The centre panel of a 3.5 m model-size wing has 1.0 mm ABS skins bonded to a carbon spar. In the sun the skins try to grow 0.24% more than the spar, and each g of flight adds 0.03%. Between the nose and the spar they need a support on each side of the aircraft, or they will buckle.

Measure from the root leading edge on the chord plane. The support runs spanwise at y = 55 mm; the spar caps begin at y = 85. It has room from x = 11 (a saddle block) to x = 702 (the end rib's fittings). The skins' inner faces there lie 17.1 above and 5.5 below the chord plane at the inner end, 16.4 and 5.5 halfway, and 14.2 and 5.3 at the outer end. No rib crosses it. The upper skin goes on last. We need 120 a year, as light as possible.

The support only has to keep a thin skin from moving in or out, so stiffness across the gap matters and strength hardly does. Rigid foam, laser-cut from sheet, does this at about 2 g apiece.

I make it a plain strip 2 mm thick on edge, from x = 11.5 to 700, which clears both neighbours. It leaves 29 mm of free skin up to the spar caps. A 1.0 mm skin over that width buckles at roughly 3.75 × (1/29)² = 0.45%, well above the 0.24% from the sun. The wider bay ahead relies on the nose's curve and needs a heat test.

The lower edge stands directly on the lower skin. That skin bows by less than 0.1 mm along the strip, so the edge is straight. The upper skin bows by about 0.8 mm, so the upper edge is an arc. It stops 0.1 mm short, for the adhesive on which the skin closes. The strip is 22.5 mm high inboard and 19.4 outboard, with no notches.

The model, in CadQuery:

```python
"""Centre stringer A.

Here y runs along the span, x across the strip's thickness and z up; the origin is on the chord plane, 55 mm aft of the root leading edge.
"""

import math
import cadquery as cq

TE, TE_HALF = 265, 1.2  # straight trailing edge and half its thickness
WING_SHAPE = {1: (0.15, 0.24, 0.155, 0.22), -1: (0.11, 0.013, 0.057, 0.019)}  # flat-bottomed 10% section
JOINT_X, JOINT_LE = 720, 17  # panel joint, and how far the leading edge has swept back there
SKIN = 1.0
STRINGER_T, STRINGER_BOND = 2, {1: 0.1, -1: 0}  # they stand on the lower skin, and the upper one closes on a bead of adhesive
STRINGER_Y, START, END = 55, 11.5, 700


class Foil:
    """An aerofoil across x, from leading edge le to trailing edge te."""

    def __init__(self, le, te, shape, blunt):
        self.le, self.te, self.shape, self.blunt = le, te, shape, blunt

    def height(self, y, side, inset=0):
        u = max((y - self.le) / (self.te - self.le), 0)
        a, b, c, d = self.shape[side]
        bulge = math.sqrt(u) * (1 - u) * (a * (1 - u) ** 3 + 3 * b * u * (1 - u) ** 2 + 3 * c * u * u * (1 - u) + d * u ** 3)
        return (self.te - self.le) * bulge + self.blunt * u - (inset * math.hypot(1, self.slope(y, side)) if inset else 0)

    def slope(self, y, side):
        return (self.height(y + 0.01, side) - self.height(y - 0.01, side)) / 0.02


def centre_foil(x):
    return Foil(JOINT_LE * (x / JOINT_X) ** 2, TE, WING_SHAPE, TE_HALF)


def skin_point(x, side):
    """A point of the stringer's edge under the inside of a skin."""
    return x, side * (centre_foil(x).height(STRINGER_Y, side, SKIN) - STRINGER_BOND[side])


result = (
    cq.Workplane("YZ")
    .moveTo(*skin_point(START, 1))
    .threePointArc(skin_point((START + END) / 2, 1), skin_point(END, 1))
    .lineTo(*skin_point(END, -1))
    .lineTo(*skin_point(START, -1))
    .close()
    .extrude(STRINGER_T / 2, both=True)
)
```
